Two of these ribs hang under the left half of a gripper's beam and hold its rear covers. Datum: centre of the robot's tool flange, x right, y toward the trays, z up, mm. The ribs stand at x −190 and −549; x' counts from there, to the left.

- Beam: underside at z −18.8, holes for M6 at x' 28, y −58 and −78. Its rear lip, at y −110, reaches down to z −62.
- Covers: inner face at y −188.5, M5 screws at x' 38, z −104 and −364, and on the inner rib also at x' 12, z −104, −272, −312 and −364. They are screwed on from outside.
- Inner rib only: a bar, M6 at x' 25, z −395. It runs on to the right half's inner rib and has a suction cup beyond each of the two, both on one ejector. This side's cup pulls up to 170 N, 45° down and back, at about x' 200, y −178, z −426.
- Outer rib only: a light sensor, 22 × 44, two M3 at y −92, z −371 and −397.
- Rinsed daily; 200 a year.

The two places differ only in what hangs on them, so I drill one rib for both and leave the odd holes empty. That keeps it to one drawing.

It is 3.04 mm 304 sheet, laser-cut, with two flanges bent to the left. The top one, 50 mm wide, lies under the beam. The rear one, as wide, backs the covers, and its two columns of 7 mm holes take rivet nuts, since the sheet would hold fewer than four turns of an M5 thread and nobody can reach behind. The column at x' 12 is too near the bend to be laser-cut to size: its holes end 2.4 mm from where the curve begins, less than the sheet's thickness, and would be pulled oval. So they are laser-cut at 3 mm and drilled to 7 after bending.

The web has to duck under the beam's rear lip, so it steps down 8 mm below it and leaves a neck 49 mm wide. The cup's pull bends that neck with up to 35 N·m at its top, and 35,000 / 1,216 mm³ is 29 MPa.

Alone, the inner rib's top flange would be too weak. The cup's pull, 120 N back and 120 N down, tips it about its rear edge with 120 × (407 − 82), or 39,000 N·mm, so its screws, 38 and 18 mm from there, pull with 838 and 397 N, across 20 mm of flat sheet between web and nuts: 1,235 × 20 / 75.5 mm³ is 327 MPa, and 304 yields at about 210. So a 304 bar, 49 × 42 × 8 mm, lies between flange and nuts, from x' 7 outward. That leaves 4 mm of bare sheet at 65 MPa, and the bar itself sees 81 MPa. Its screws line it up while two TIG tacks at its outer edge fix it to the flange. The outer rib carries it too, 0.13 kg that it could do without, so that one drawing still serves. Both ribs take M6 × 25 screws: beam, flange and bar are 15.8 mm thick, which leaves 9.2 for the nut.

Below the neck the web widens to the covers, and two slots lighten it. Its foot is left whole, because the sensor's M3 threads are there.

The model, in CadQuery, shows the finished rib, with its bar on and the holes at x' 12 drilled to 7 mm; the laser's flat pattern has these at 3:

```python
"""Left cover rib. The web's right face lies at x = 0, so x here is -x'; y and z count from the tool flange. The right-hand rib is drawn first, and mirrored at the end."""

import cadquery as cq

CLEARANCE = {3: 3.4, 4: 4.5, 5: 5.5, 6: 6.6, 8: 9, 10: 11, 12: 13.5, 16: 17.5, 20: 22}  # ISO 273 medium

THICK, MEDIUM, THIN = 4.76, 3.04, 1.52  # stainless sheet
ADAPTER_T = 14
BEAM_EDGE = -62
BEAM_TOP = -ADAPTER_T
BEAM_UNDER = BEAM_TOP - THICK
COVER_Y = -190
COVER_KNEE = -76
COVER_FOOT = -382
RIB_W, RIB_FRONT, RIB_FOOT = 50, -47, -406
RIB_BAR_T, RIB_BAR_ENDS = 8, (7, 49)  # a bar tacked under the top flange takes the cup's pull to the nuts; it starts clear of the bend
COVER_INSET = 13
CUP_BAR_TOP = COVER_FOOT - 2
EYE_SPOT = (-92, RIB_FOOT + 22)  # (y, z); a light sensor on the outside of each outer rib looks down
RIVET_NUT_D = 7  # the column next to the bend is laser-cut at 3, and drilled to this after bending


def rounded(body, corners):
    """Fillets the edges whose middles lie at the given points, each with its own radius."""
    for point, radius in corners:
        body = body.edges(cq.selectors.NearestToPointSelector(point)).fillet(radius)
    return body


def make_cover_rib():
    back, top = COVER_Y + THIN, BEAM_UNDER
    flange_end = -96

    web = (
        cq.Workplane("YZ")
        .polyline([
            (RIB_FRONT, top - 8),
            (flange_end, top - 8),
            (flange_end, BEAM_EDGE - 8),
            (back + 30, BEAM_EDGE - 8),
            (back + 8, COVER_KNEE - 12),
            (back + 8, RIB_FOOT),
            (EYE_SPOT[0] + 14, RIB_FOOT),
            (RIB_FRONT, -220),
        ])
        .close()
        .extrude(MEDIUM)
    )
    web = rounded(web, [
        ((MEDIUM / 2, flange_end, BEAM_EDGE - 8), 4),
        ((MEDIUM / 2, back + 30, BEAM_EDGE - 8), 8),
        ((MEDIUM / 2, EYE_SPOT[0] + 14, RIB_FOOT), 6),
        ((MEDIUM / 2, RIB_FRONT, -220), 40),
    ])

    # the bends' inner radius is the sheet's thickness
    top_flange = (
        cq.Workplane("XZ", origin=(0, RIB_FRONT, 0))
        .polyline([
            (RIB_W, top),
            (0, top),
            (0, top - 10),
            (MEDIUM, top - 10),
            (MEDIUM, top - MEDIUM),
            (RIB_W, top - MEDIUM),
        ])
        .close()
        .extrude(RIB_FRONT - flange_end)
    )
    middle = (RIB_FRONT + flange_end) / 2
    top_flange = rounded(top_flange, [
        ((0, middle, top), 2 * MEDIUM),
        ((MEDIUM, middle, top - MEDIUM), MEDIUM),
    ])

    back_flange = (
        cq.Workplane("XY", origin=(0, 0, RIB_FOOT))
        .polyline([
            (0, back + 10),
            (0, back),
            (RIB_W, back),
            (RIB_W, back + MEDIUM),
            (MEDIUM, back + MEDIUM),
            (MEDIUM, back + 10),
        ])
        .close()
        .extrude(COVER_KNEE - 12 - RIB_FOOT)
    )
    middle = (COVER_KNEE - 12 + RIB_FOOT) / 2
    back_flange = rounded(back_flange, [
        ((0, back, middle), 2 * MEDIUM),
        ((MEDIUM, back + MEDIUM, middle), MEDIUM),
    ])

    bar = cq.Workplane("XY").box(
        RIB_BAR_ENDS[1] - RIB_BAR_ENDS[0], RIB_FRONT - flange_end, RIB_BAR_T, centered=False
    ).translate((RIB_BAR_ENDS[0], flange_end, top - MEDIUM - RIB_BAR_T))

    rib = web.union(top_flange).union(bar).union(back_flange)

    for y, z0, z1 in ((-118, -240, -104), (-138, -350, -264)):
        window = cq.Workplane("YZ").center(y, (z0 + z1) / 2).slot2D(z1 - z0, 36, 90).extrude(MEDIUM)
        rib = rib.cut(window)

    beam_holes = (
        cq.Workplane("XY", origin=(0, 0, top))
        .pushPoints([(28, -78), (28, -58)])
        .circle(CLEARANCE[6] / 2)
        .extrude(-(MEDIUM + RIB_BAR_T))
    )
    cup_bar_hole = (
        cq.Workplane("XZ", origin=(0, back, 0))
        .center(RIB_W / 2, CUP_BAR_TOP - 11)
        .circle(CLEARANCE[6] / 2)
        .extrude(-MEDIUM)
    )
    eye_holes = (
        cq.Workplane("YZ")
        .pushPoints([(EYE_SPOT[0], EYE_SPOT[1] + z) for z in (-13, 13)])
        .circle(3 / 2)
        .extrude(MEDIUM)
    )
    rivet_nut_holes = (
        cq.Workplane("XZ", origin=(0, back, 0))
        .pushPoints([(RIB_W / 2 + i * COVER_INSET, z) for i in (1, -1) for z in (-104, -272, -312, -364)])
        .circle(RIVET_NUT_D / 2)
        .extrude(-MEDIUM)
    )
    return rib.cut(beam_holes).cut(cup_bar_hole).cut(eye_holes).cut(rivet_nut_holes)


result = make_cover_rib().mirror("YZ")
```
